Operators set the lowest height of a dispensing arm by hand with this piece. It surrounds a gas spring's rod and is met by a rubber-like buffer ring on the rod.
- Rod: 8 mm, chromed; must not be touched.
- Holder: M12 x 1 internal thread, 8 mm long, ending at the holder's outer face. A nylon-tipped screw brakes whatever is in it.
- Behind the thread there is free room, 12.5 mm or more across, to 23.5 mm from that outer face.
- Adjustment: from fully in to 13 mm out, with the whole thread engaged when out.
- Buffer ring: 18 mm outside, 8 mm inside.
- End load: 1.05 kN.
- Bare fingers turn it, without tools. 150 a year.

Full engagement at 13 mm out needs at least 13 + 8 = 21 mm below the head. I make it 23 mm, which still ends 0.5 mm short of the room's floor when run in.

The bore is 8.6 mm, so the rod has 0.3 mm all round. That leaves a thin wall, and the weakest place is the relief groove under the head, 10.6 mm across. There 30 mm² carry 1.05 kN at 35 MPa. Free-cutting steel bears that easily and turns cleanly in so thin a section.

The head is 15 mm across and 3 mm high, with a knurl for the fingers. It also spreads the load on the buffer to about 10 MPa. The groove, 1.5 mm wide, lets the thread run out so that the head comes down flat on the holder.

Everything is turned from bar in line with the bore. The piece is blackened, which adds almost nothing to the thread's size.

The model, in build123d:

```python
"""Stop bush. The depth stop: it meets the rod buffer, and is run out by its knurled head to keep the mixer off the bench or the work. The knurl isn't drawn; it is rolled on the head's rim."""

from build123d import *

SPRING_ROD = 8
STOP_BUSH_THREAD, STOP_BUSH_L, STOP_BUSH_HEAD = 12, 23, (15, 3)  # run out 13, it stops the mixer 10 over the bench


def outline(corners, plane=Plane.XY):
    """A face through corners (u, v) or (u, v, radius)."""
    face = Face(Wire.make_polygon([(c[0], c[1], 0) for c in corners]))
    for u, v, radius in (c for c in corners if len(c) == 3):
        face = face.fillet_2d(radius, [face.vertices().sort_by_distance((u, v, 0))[0]])
    return face.moved(plane.location)


def section(outer, inner=None):
    """Half section of a round piece: its outside and its bore as (diameter, z), both with z rising."""
    inner = inner or [(0, outer[0][1]), (0, outer[-1][1])]
    return outline([(d / 2, z) for d, z in outer + inner[::-1]], Plane.XZ)


def drill(holes):
    for hole in holes:
        revolve(hole.section(), Axis(hole.at, hole.way), mode=Mode.SUBTRACT)


def turned(outer, inner=None, holes=()):
    with BuildPart() as part:
        revolve(section(outer, inner), Axis.Z)
        drill(holes)
    return part.part


STOP_BUSH_BORE, STOP_BUSH_RELIEF = SPRING_ROD + 0.6, 1.5
STOP_BUSH = ([(STOP_BUSH_THREAD - 1.4, -STOP_BUSH_L), (STOP_BUSH_THREAD, 0.7 - STOP_BUSH_L), (STOP_BUSH_THREAD, -STOP_BUSH_RELIEF), (STOP_BUSH_THREAD - 1.4, -STOP_BUSH_RELIEF), (STOP_BUSH_THREAD - 1.4, 0),
              (STOP_BUSH_HEAD[0], 0), (STOP_BUSH_HEAD[0], STOP_BUSH_HEAD[1] - 0.3), (STOP_BUSH_HEAD[0] - 0.6, STOP_BUSH_HEAD[1])], [(STOP_BUSH_BORE, -STOP_BUSH_L), (STOP_BUSH_BORE, STOP_BUSH_HEAD[1])])

result = turned(*STOP_BUSH)
```
